- Seals a metal lead outlet on the flat top of a motor housing.
- Datum: middle of the outlet's front edge, on the housing. Distances run back from there and to left (+) and right.
- Outlet: 30 long, 22 wide. Four 4.2 mm feet, 6.5 and 24 back at ±8, pass through the gasket and hold the outlet 0.8 above the housing.
- Housing: flat 26 wide. A port 6 long and 10.4 wide, corner radius 2, centred 24.1 back. A plug 4 x 9.6 goes through it and mustn't rub on its long metal edges.
- An earth lug and washer must sit on bare metal, from 8.8 to 18.5 back and from -1.0 to +5.5 across.
- Oil, washing down, IP65, 90 °C.
- 30,000 a year.

Oil and 90 °C point to nitrile. It is compression-moulded and not cut from sheet, because it needs lips that reach down into the port.

The sheet is 1 mm thick, and the feet stop the outlet at 0.8, so the squeeze is 20% whatever the screws do. It is 30 x 25, which is 1.5 wider than the outlet on each side and still on the flat.

Two lips, 0.8 thick and 2.5 long, line the port's long sides. They locate the gasket and guide the plug. A collar all round would leave 10.4 - 1.6 = 8.8, too little for the 9.6 plug, so the ends have none.

A window 10.6 x 8.5 gives the earth lug its bare metal. The tight place is beside the port, where only 0.6 of rubber lies on metal before each rear foot's 4.4 hole.

The model, in FreeCAD:

```python
"""Power gasket."""

import math

import FreeCAD as App
import Part
from FreeCAD import Vector

core_draft = 3
power_port_x, power_port, port_radius = -98.1, (6, 10.4), 2  # passes the phase plug, and leaves the gasket a land to the outlet's rear screws
earth_x, earth_y = -89.5, 2.5
hood_screw_y = 8
gasket_thick = 1
gasket_wide = 25
gasket_hole = 4.4
collar_wall, collar_long = 0.8, 2.5
power_window, lip_span = (power_port[0] - 2 * collar_wall, 10), 8.4  # the power gasket's collar is two lips, on the port's long sides
earth_window, earth_window_at = (10.6, 8.5), (earth_x + 1.8, earth_y - 0.25)
power_hood = dict(front=-74, long=30, screws=(6.5, 24), port_x=power_port_x, port=power_port, window=power_window, collar_span=lip_span)


def rounded_rectangle(center, size, radius):
    dx, dy = size[0] / 2 - radius, size[1] / 2 - radius
    corners = [(dx, dy), (-dx, dy), (-dx, -dy), (dx, -dy)]
    arcs = [
        Part.makeCircle(radius, center + Vector(x, y, 0), Vector(0, 0, 1), 90 * i, 90 * (i + 1))
        for i, (x, y) in enumerate(corners)
    ]
    edges = []
    for i, arc in enumerate(arcs):
        following = arcs[(i + 1) % 4]
        edges += [arc, Part.makeLine(arc.Vertexes[-1].Point, following.Vertexes[0].Point)]
    return Part.Wire(edges)


def tapered_port(z, x, size, radius, depth):
    """Goes down from z, and narrows by the draft."""
    inset = depth * math.tan(math.radians(core_draft))
    top = rounded_rectangle(Vector(x, 0, z), size, radius)
    bottom = rounded_rectangle(Vector(x, 0, z - depth), (size[0] - 2 * inset, size[1] - 2 * inset), radius - inset)
    return Part.makeLoft([top, bottom], True, True)


def make_gasket(front, long, screws, port_x, port, window, collar_span):
    """Its collar locates it in the port, and guides the plug."""
    up = Vector(0, 0, gasket_thick)
    plate = Part.Face(rounded_rectangle(Vector(-long / 2, 0, 0), (long, gasket_wide), 1.5)).extrude(up)
    openings = [
        Part.makeCylinder(gasket_hole / 2, gasket_thick, Vector(-back, way * hood_screw_y, 0))
        for back in screws for way in (1, -1)
    ]
    earth_center = Vector(earth_window_at[0] - front, earth_window_at[1], 0)
    openings.append(Part.Face(rounded_rectangle(earth_center, earth_window, 2)).extrude(up))
    plate = plate.cut(openings)

    collar = tapered_port(0, port_x - front, port, port_radius, collar_long)
    collar = collar.common(Part.makeBox(2 * long, collar_span, 2 * collar_long, Vector(-long, -collar_span / 2, -collar_long)))
    gasket = plate.fuse(collar).removeSplitter()

    passage = tapered_port(gasket_thick, port_x - front, window, port_radius - collar_wall, collar_long + gasket_thick)
    return gasket.cut(passage).removeSplitter()


result = make_gasket(**power_hood)
Part.show(result)
```
